- The upper shell of a drone's pod and the inner halves of its cross-beam, bonded to a lower shell.
- Datum: ground under the beam's middle; x forward, y left, z up, mm.
- The pod is about 955 long at y = 0 and its crown stands about 304 high. The shell blends into beam junctions at y ±384, where the section is about 110 long and centred near z 200. A 10 mm spigot on each junction is bonded inside the shell's end.
- A 30 mm spar runs along y at x 0, z 202. Ribs that support the shell stand at |y| 214 to 226. Strips 1 mm thick, bonded inside the leading edge, lap 8 mm onto each shell.
- A battery 165 x 168 in plan, centred at x 103, is lifted out from above; a parachute and electronics from x -275 to 290 also need access. A separate canopy covers the access and overlaps it to about y ±150.
- Unequal rotor thrust twists each half of the beam with up to 52 N m.
- Outdoors in sun and rain; 150 a year.

Twist decides the structure: 52 N m needs a closed skin, so this shell runs in one piece from junction to junction and is bonded along both edges. A joint at the pod's side would sit where beam and pod exchange load.

ASA stands sun and forms well. It is drawn over a plug at 1.5 mm and then painted. For 150 a year a plug is far cheaper than a mould of this size. The shape therefore has no undercut, and the sheet is formed past its edges and routed back. Formed length strays, so each end stops 0.5 mm short of the junction and the gap is filled.

The opening runs from x -298 to 352 and is up to 216 mm wide, which leaves 24 mm each side of the battery. Its corners are rounded at 24 mm to spare the sheet from cracks. Four 3.4 mm tooling holes sit just outside it, where the canopy hides them.

CAD program (FreeCAD, mm):

```python
"""Upper skin."""

import math
import FreeCAD as App
import Part
from FreeCAD import Vector

BOND = 0.2
END_GAP = 0.5
ARM = (-52, 192, 37, 210, 19, 20, 0.7, 0.5, 0)
SPAN = [(0, -577, 40, 387, 145, 184, 30, 1.38, 0.52, 0),
        (37, -554, 40, 380, 145, 181, 30, 1.33, 0.52, 0),
        (72, -484, 47, 351, 145, 172, 30, 1.23, 0.52, 0),
        (107, -382, 81, 297, 145, 148, 28, 1.15, 0.52, 0),
        (137, -296, 112, 214, 150, 118, 26, 1.14, 0.52, 0),
        (163, -222, 139, 113, 208, 57, 23, 1.08, 0.5, 0),
        (203, -140, 167, 87, 219, 33, 21, 0.88, 0.5, 0),
        (270, -83, 181, 65, 215, 26, 20, 0.8, 0.5, 0),
        (350, -62, 190, 49, 212, 23, 20, 0.7, 0.5, 0),
        (445, -59, 191, 46, 211, 29, 21, 0.7, 0.5, 0),
        *[(y, *ARM) for y in (505, 550, 770, 805)],
        (835, -62, 197, 34, 208, 18, 19, 0.52, 0.43, 0),
        (864, -94, 203, 26, 203, 18, 20, 0.36, 0.3, 0),
        (912, -96, 203, 24, 202, 19, 21, 0.34, 0.25, 0),
        (960, -89, 200, 21, 202, 17, 17, 0.36, 0.3, 8),
        (981, -81, 179, -10, 191, 6, 6, 0.6, 0.5, 45),
        (997, -82, 159, -44, 171, 2, 2, 0.6, 0.5, 55)]
SKIN = 1.5
WEDGE = 0.05
FOOT = (20, 20)
HOOD_T = 1
KEEL_Z, HULL_DEPTH, HULL_Y = FOOT[1] + HOOD_T + SKIN, 250, (88, 152)  # flat belly, and the y between which its side rises
ROOT_Y = 384
PAST, OVERHANG, LAND = 10, 1.02, 0.4  # the skins are formed past the middle, the root and the trailing edge; the trim takes LAND off the leading edge
TOOLING_HOLES = [(x, side * y) for x, y in ((-40, 109), (276, 96)) for side in (-1, 1)]  # under the canopy
HATCH, HATCH_R = [(-298, 28), (-264, 54), (-150, 82), (20, 108), (210, 108), (322, 66), (352, 24)], 24  # left half of the opening under the canopy


def block(xs, ys, zs):
    return Part.makeBox(xs[1] - xs[0], ys[1] - ys[0], zs[1] - zs[0], Vector(xs[0], ys[0], zs[0]))


def post(d, x, y, z0, z1):
    return Part.makeCylinder(d / 2, z1 - z0, Vector(x, y, z0))


def faired(rows, s):
    """The row at s on the cubic B-spline that the control rows span; it starts and ends on the first and last."""
    rows = [[2 * a - b for a, b in zip(*rows[:2])], *rows, [2 * a - b for a, b in zip(*rows[:-3:-1])]]
    k = max(min(int(s), len(rows) - 4), 0)
    t = s - k
    shares = ((1 - t) ** 3, 3 * t ** 3 - 6 * t * t + 4, -3 * t ** 3 + 3 * t * t + 3 * t + 1, t ** 3)
    return [sum(w * v for w, v in zip(shares, column)) / 6 for column in zip(*rows[k:k + 4])]


def spline(points):
    curve = Part.BSplineCurve()
    curve.interpolate(Points=points, Parameters=[float(k) for k in range(len(points))])
    return curve.toShape()


def fullness(t, aft, fore, wedge=0):
    """The height of an aerofoil, 0 to 1, at the share t of its chord from the trailing edge."""
    rise = t * math.hypot(t, wedge) ** (aft - 1) if wedge else t ** aft
    return rise * ((aft + fore) / aft) ** aft * ((1 - t) * (aft + fore) / fore) ** fore


def span_row(s):
    y, *sizes = faired([(-SPAN[1][0], *SPAN[1][1:]), *SPAN], abs(s) + 1)
    return (math.copysign(y, s), *sizes)


def station(y):
    """The place along SPAN's rows that lies at y."""
    low, high = 0, len(SPAN) - 1
    for _ in range(40):
        s = (low + high) / 2
        low, high = (s, high) if span_row(s)[0] < abs(y) else (low, s)
    return math.copysign(s, y)


def skin_point(s, u, depth=0):
    """A point of section s, depth under the outer face; u runs from the leading edge, 0, to the trailing edge, 1 above and -1 below."""
    y, x0, z0, x1, z1, up, down, aft, fore, roll = span_row(s)
    t = math.cos(u * math.pi / 2)
    chord, middle, seam = z0 + t * (z1 - z0), (z0 + z1) / 2, BOND / 2 * (1 - t)
    if u >= 0:
        high = up * fullness(t, aft, fore, WEDGE) + seam
    else:  # the hull hangs under the section and is flattened at the keel, with a round bilge
        k = min(max((HULL_Y[1] - abs(y)) / (HULL_Y[1] - HULL_Y[0]), 0), 1)
        sag = down * fullness(t, 1.3 * aft, fore, WEDGE) + seam + HULL_DEPTH * k * k * (3 - 2 * k) * fullness(t, 1.8, 1.8, WEDGE)
        bilge = 0.6 * (chord - KEEL_Z)
        high = max(1 - abs(sag - chord + KEEL_Z) / bilge, 0) ** 3 * bilge / 6 - min(sag, chord - KEEL_Z)
    high += chord - middle
    point = Vector(x0 + t * (x1 - x0), y + high * math.sin(math.radians(roll)), middle + high * math.cos(math.radians(roll)))
    if depth != SKIN:
        across = skin_point(s + 0.01, u, SKIN) - skin_point(s - 0.01, u, SKIN)
        along = skin_point(s, u + 0.001, SKIN) - skin_point(s, u - 0.001, SKIN)
        point = point + across.cross(along).normalize() * (SKIN - depth)
    return point


def squared(s, points, end):
    """A loft's end section lies flat."""
    y, _, z0, _, z1, *_, roll = span_row(s)
    origin = Vector(0, y, (z0 + z1) / 2)
    normal = App.Rotation(Vector(1, 0, 0), -roll).multVec(Vector(0, 1, 0))
    return [p - normal * normal.dot(p - origin) for p in points] if end else points


def chordwise(count, reach=1):
    return [1 - (1 - k / count) ** 1.25 for k in range(round(count * reach) + 1)]


def stations(y0, y1, per_row):
    s0, s1 = station(y0), station(y1)
    count = 2 * round((s1 - s0) * per_row / 2) + 1
    return [(s0 + (s1 - s0) * k / count, k in (0, count)) for k in range(count + 1)]


def band(face, back):
    (face_start, face_end), (back_start, back_end) = [[v.Point for v in edge.Vertexes] for edge in (face, back)]
    return Part.Wire([face, Part.makeLine(face_end, back_end), back, Part.makeLine(back_start, face_start)])


def half_points(s, side, depth, end):
    """Across the upper (1) or lower (-1) skin, from the glue line at the leading edge to past the trailing one."""
    points = [skin_point(s, side * OVERHANG * u, depth) for u in chordwise(24 if side > 0 else 44)]
    points[0] = points[0] + Vector(0, 0, side * BOND / 2)
    return squared(s, points, end)


CENTRE = stations(-PAST, ROOT_Y + PAST, 4.3)


def untrimmed(side):
    sections = [band(*[spline(half_points(s, side, depth, end)) for depth in (0, SKIN)]) for s, end in CENTRE]
    return Part.makeLoft(sections, True, False, False, 8)


def trim_lines():
    """The leading and the trailing edge in the plan, from the middle outward."""
    return [spline([Vector(p.x, p.y, 0) for p in (skin_point(s, u, depth) for s, _ in CENTRE)]) for u, depth in ((0, LAND), (1, SKIN))]


def hatch_outline():
    corners = [Vector(x, -y, 0) for x, y in HATCH] + [Vector(x, y, 0) for x, y in HATCH[::-1]]
    arcs = []
    for k, corner in enumerate(corners):
        to_last = (corners[k - 1] - corner).normalize()
        to_next = (corners[(k + 1) % len(corners)] - corner).normalize()
        half = to_last.getAngle(to_next) / 2
        reach = HATCH_R / math.tan(half)
        inward = (to_last + to_next).normalize()
        middle = corner + inward * (HATCH_R / math.sin(half) - HATCH_R)
        arcs.append((corner + to_last * reach, middle, corner + to_next * reach))
    edges = []
    for k, arc in enumerate(arcs):
        edges.append(Part.makeLine(arcs[k - 1][2], arc[0]))
        edges.append(Part.Arc(*arc).toShape())
    return Part.Face(Part.Wire(edges))


side = 1
opening = hatch_outline()
holes = [(3.4, TOOLING_HOLES)]

shell = untrimmed(side)
shell = shell.common(block((-700, 410), (0, ROOT_Y - END_GAP), (1, 320)))
shell = shell.common(Part.Face(band(*trim_lines())).extrude(Vector(0, 0, 330)))
shell = shell.cut(opening.extrude(Vector(0, 0, 330)))
for d, places in holes:
    for x, y in places:
        shell = shell.cut(post(d, x, y, 0, 330))
shell = shell.fuse(shell.mirror(Vector(0, 0, 0), Vector(0, 1, 0))).removeSplitter()

result = shell
Part.show(result)
```
